Each fork of a driverless pallet truck is a channel with a swinging wheel arm inside, and the arm hangs on a 20 mm pin at either side. This plate backs the fork's 6.35 mm flange around one pin; a truck has four, so 800 are needed a year. From the pin's axis, the underside of the fork's top is 44.6 mm up and the floor comes within 34 mm below. Between the flange's inner face and the arm there is 21.8 mm. The channel's inside corner is rounded to 11 mm, and a conduit in it reaches 11.4 mm from both inner faces. The pin brings about 15 kN, mostly along the fork.

A 6 mm flange alone would bear 15,000 / (20 × 6.35) = 118 MPa under a pin that works at every lift. A 19 mm plate of S355 beside it spreads the load over 25 mm of steel and brings that to 30 MPa. It still leaves 2.7 mm to the arm.

The plate is laser-cut, 120 mm long at the top, where it is welded to the fork's top as well as to the flange, so the force along the fork has a long path. Below the pin it narrows to a rounded nose 19 mm down, which keeps 15 mm from the floor.

A 12 x 12 mm rebate is milled along the upper outer edge to clear the channel's bend and the conduit. The pin's hole is reamed through plate and flange together after welding, as heat would shift a finished hole. A hole cut at the finished 20 mm would leave nothing to ream. The plate is therefore cut with an 18 mm hole, which leaves 1 mm all round to drill out and ream once it is welded. The fork's designer is asked to cut the hole in the flange at 18 mm as well.

The model, in OpenSCAD:

```openscad
// Arm plate.

$fn = 96;

PLATE = 6.35;
LINK = 19.05;
LIFT = 120;
FORK_LOW = 85;
FORK_DEEP = 57;
FORK_TOP = FORK_LOW + LIFT;
FORK_Z = FORK_TOP - FORK_DEEP;
ARM_Z = 154;
ARM_PLATE_HALF = 60;
REBATE = [12, 12];

top = FORK_TOP - PLATE - ARM_Z;
low = FORK_Z - ARM_Z;

foot = [14, -19];  // where the slanted side meets the bottom edge
foot_r = 15;
slant = atan2(low + 6 - foot.y, ARM_PLATE_HALF - foot.x);

eps = 0.01;

module outline() {
    hull() {
        translate([-ARM_PLATE_HALF, low + 6])
            square([2 * ARM_PLATE_HALF, top - low - 6]);
        for (side = [-1, 1])
            translate([side * (foot.x - foot_r * tan(slant / 2)), foot.y + foot_r])
                circle(r = foot_r);
    }
}

difference() {
    rotate([90, 0, 0])
        linear_extrude(height = LINK, center = true)
            difference() {
                outline();
                circle(d = 18);  // drilled out and reamed to 20 together with the flange, after welding
            }
    translate([-ARM_PLATE_HALF - eps, LINK / 2 - REBATE[0], top - REBATE[1]])
        cube([2 * ARM_PLATE_HALF + 2 * eps, REBATE[0] + eps, REBATE[1] + eps]);
}
```
